A hollow shaft joins motor, gear input and brake in a robot's wrist; zero is the rear face of its front bearing, positive rearwards. It runs in a 20 × 32 × 7 mm bearing ending at zero and a 20 × 27 × 4 mm one from 26.5 mm, and carries a rotor of 24 mm bore from 5 to 22 mm; seal lips run on Ø20 between −13 and −9 mm and on Ø16 between −33.5 and −29.5 mm, and the joint's slowly turning output flange closes the room ahead of −33.5 mm. The gear's rigid input has a Ø19 bore with flats 17.4 mm apart, from −24.5 to −18 mm, and is held forwards by a 19 × 1.2 mm circlip; the brake hub and encoder ring have the same bore between 34 and 49 mm. A separate Ø12 cable tube passes right through without touching, torque peaks at 0.7 N m at 3,030 rpm, the front end lies in grease, and 1,500 are needed a year.

Seals, bearings and a rigid gear input all need true, hard surfaces on one axis. I turn the shaft from 42CrMo4, mill the flats, harden the front end, and grind journals, seal lands and gear seat together.

The gear seat is Ø18.98, so the input has only 0.02 mm of play. Flats 17.28 mm apart drive it. A shoulder and the circlip take the gear's thrust, one each way. The same flats at the rear drive brake hub and encoder.

The bore is Ø15 from the rear, 1.5 mm clear of the cable tube. At the nose it narrows to Ø13, which leaves a 1.5 mm wall under the Ø16 seal land.

The thinnest wall is 1.14 mm, at the flats. As a thin tube of about 205 mm² enclosed area, it sees 700 / (2 × 205 × 1.14) = 1.5 MPa at peak torque. A shoulder of Ø26.9 locates the rotor, which is bonded on a seat 0.06 mm under its bore.

The part in CadQuery (millimetres):

```python
"""Wrist motor shaft. Z points rearwards; the rear face of the front bearing, the brief's zero, lies at z = -31."""

import math
import cadquery as cq

PLAY = 0.04
BOND = 0.06
FLAT_PLAY = 0.12
SEAT_K5 = 0.008
LEAD_IN = 0.5
RUNNING_GAP = 0.8
BEARING_WIDE = 7
PILOT = 1.5
PILOT_PLAY = 0.02
FLAT_DEEP = 0.8
SPRING_GAP = 1.5
INNER_SEAL_DEEP = 3
HUB_BACK = 5
CLIP_PLAY = 0.1
CODE_WIDE = 3


class WRIST:
    inner_seal = (16, 22)
    race_wide = 16
    spline_z = -61.5
    spline_wide = 6.5
    brim = 2.5
    clip = (18, 1.2, 2.5)
    plate = 2.5
    stack = 17
    winding = 3.5
    rotor_bore = 24
    journal = 20
    rear_wide = 4
    shaft_bore = 15
    nose_bore = 13
    pillars = (17, 8)

    # the stack of the module, from its output to its encoder
    nose_z = spline_z - INNER_SEAL_DEEP + RUNNING_GAP
    clip_z = spline_z + 1 + HUB_BACK
    inner_z = spline_z + spline_wide
    outer_z = inner_z + PILOT
    brim_z = outer_z + race_wide
    plate_z = brim_z + brim
    flange_z = plate_z + plate
    front_bearing_z = flange_z + PILOT - BEARING_WIDE
    stack_z = flange_z + PILOT + 1.5 + winding
    rear_bearing_z = stack_z + stack + winding + 1
    spring_z = rear_bearing_z + rear_wide + SPRING_GAP
    rear_z = spring_z + 1
    head_z = rear_z + pillars[0]
    code_z = head_z - 1 - CODE_WIDE


def turned(profile):
    """A half section revolved about Z. A corner is (r, z), or (r, z, k): k chamfers it."""
    points = [corner[:2] for corner in profile]
    half = cq.Sketch().polygon(points + points[:1])
    for r, z, k in (corner for corner in profile if len(corner) == 3):
        half = half.reset().vertices(cq.selectors.NearestToPointSelector((r, z, 0))).chamfer(k)
    return cq.Workplane("XZ").placeSketch(half.reset()).revolve(360, (0, 0, 0), (0, 1, 0))


def shaft_ends(s):
    """Where the two flatted ends of the motor shaft begin and end: for the wave generator, and for brake hub and encoder."""
    return (s.spline_z + 2, s.inner_z + 1 + HUB_BACK), (s.rear_z + 1, s.code_z + CODE_WIDE - 0.5)


def clip_groove(s):
    """Diameter, start and end of the groove for the wave generator's DIN 471 circlip."""
    return s.clip[0], s.clip_z - s.clip[1] - CLIP_PLAY, s.clip_z


def shaft_bore_end(s):
    """The shaft is drilled out from the rear as far as here; its nose keeps a smaller bore."""
    return shaft_ends(s)[0][0] + 2


def cam_seat(s):
    """Diameter of the seat that centres the wave generator; it is ground together with the journals."""
    return s.journal - 1 - PILOT_PLAY


def motor_shaft_profile(s):
    (step, cam), (hub, tail) = shaft_ends(s)
    groove, near, far = clip_groove(s)
    pilot = cam_seat(s) / 2
    land, end = s.inner_seal[0] / 2, (s.journal - 1 - PLAY) / 2
    journal, shoulder, seat = (s.journal + SEAT_K5) / 2, s.journal / 2 + 1, (s.rotor_bore - BOND) / 2
    front, stop = s.front_bearing_z + BEARING_WIDE, s.stack_z + s.stack
    cone = (s.shaft_bore - s.nose_bore) / 2 * math.tan(math.radians(20))
    return [
        (s.nose_bore / 2, s.nose_z), (land, s.nose_z, LEAD_IN), (land, step), (pilot, step, 0.3),
        (pilot, near), (groove / 2, near), (groove / 2, far), (pilot, far), (pilot, cam), (journal, cam, 0.3),
        (journal, front), (shoulder, front), (shoulder, front + 1.5), (seat + 1.5, front + 1.5),
        (seat + 1.5, s.stack_z), (seat, s.stack_z), (seat, stop, 0.3), (shoulder, stop),
        (shoulder, s.rear_bearing_z), (journal, s.rear_bearing_z), (journal, hub, 0.3), (end, hub),
        (end, tail, 0.3), (s.shaft_bore / 2, tail),
        (s.shaft_bore / 2, shaft_bore_end(s)), (s.nose_bore / 2, shaft_bore_end(s) - cone),
    ]


def flats_apart(s):
    return s.journal - 1 - 2 * FLAT_DEEP


s = WRIST

part = turned(motor_shaft_profile(s))
for z0, z1 in shaft_ends(s):
    flats = (
        cq.Workplane("XY", origin=(0, 0, z0))
        .pushPoints([(side * ((flats_apart(s) - FLAT_PLAY) / 2 + 1), 0) for side in (1, -1)])
        .rect(2, s.journal)
        .extrude(z1 - z0)
    )
    part = part.cut(flats)

result = part
```
